A delivery robot's battery lies on a low table and slides out lengthwise. I need the piece that keeps it from rising or tipping sideways, without stopping that slide.

Take the surface it stands on as zero, and the battery's centre line as Y 0. The pack is 150 wide, weighs 6 kg, and reaches from 75 to 159 high. Four M5 screws go down into the base at 25 ahead of and behind the piece's middle, Y ±90. The wheels' swing arms begin at Y ±110. Motor and sensor cables are tied to its outer sides on 19 mm square adhesive pads: one on the middle, 18 up, one 28 ahead, 145 up. When the robot is laid on its side for repair, the pack's 59 N rests against this piece. We build 2,000 robots a year.

A hoop over the pack holds it on three sides and leaves both ends open. I bend it from 2 mm mild steel strip, 80 wide, drill the feet in a jig and zinc plate it. Strip already has its two long edges, so there is no outline to cut.

Inside it measures 152 wide and 160 high, which leaves 1 mm beside and above the battery: enough to slide, too little to rattle far. The feet reach out to Y ±100, clear of the swing arms, with 5.5 mm holes for the M5 screws.

The width comes from the cable pads: the one 28 ahead of the middle ends at 37.5, on a strip that ends at 40.

With the robot on its side, suppose one leg took the whole pack as a cantilever: 59 N x 117 mm = 6.9 N m over 80 x 2²/6 = 53 mm³ gives 130 MPa, below the steel's 235.

CAD program (CadQuery, mm):

```python
"""Battery strap. Z 0 is the ground under the robot, so the surface that the strap stands on lies at Z 37; X 0 is the strap's middle."""

import cadquery as cq

SIDES = (1, -1)

CLEAR = {3: 3.4, 4: 4.5, 5: 5.5, 6: 6.6}  # ISO 273, medium
BASE_Z = 29
BASE_T = 6
BASE_TOP = BASE_Z + BASE_T
BATTERY_W = 150
BATTERY_H = 84
BATTERY_Z = 112
TRAY_T = 2
TRAY_FOOT = 100
TRAY_HOLE_Y = 90
STRAP_L, STRAP_HALF, STRAP_FOOT_Z, STRAP_Z = 80, BATTERY_W / 2 + 1, BASE_TOP + TRAY_T, BATTERY_Z + BATTERY_H + 1
STRAP_HOLE_X = 25


def hat(half, foot, z0, z1, t, length):
    """A bent hat section: its feet stand on z0, its crown lies on z1, and half is its inside half width.
    The inside radius is one thickness."""
    near = [(-foot, z0), (-half, z0), (-half, z1), (half, z1), (half, z0), (foot, z0)]
    far = [
        (foot, z0 + t),
        (half + t, z0 + t),
        (half + t, z1 + t),
        (-half - t, z1 + t),
        (-half - t, z0 + t),
        (-foot, z0 + t),
    ]
    body = cq.Workplane("YZ").polyline(near + far).close().extrude(length / 2, both=True)
    bends = [
        (half, z0, 2 * t),
        (half + t, z0 + t, t),
        (half, z1, t),
        (half + t, z1 + t, 2 * t),
    ]
    for y, z, radius in bends:
        for side in SIDES:
            body = body.edges(cq.selectors.NearestToPointSelector((0, side * y, z))).fillet(radius)
    return body


strap = (
    hat(STRAP_HALF, TRAY_FOOT, STRAP_FOOT_Z, STRAP_Z, TRAY_T, STRAP_L)
    .copyWorkplane(cq.Workplane("XY", origin=(0, 0, STRAP_Z + TRAY_T)))
    .rarray(2 * STRAP_HOLE_X, 2 * TRAY_HOLE_Y, 2, 2)
    .hole(CLEAR[5])
)

result = strap
```
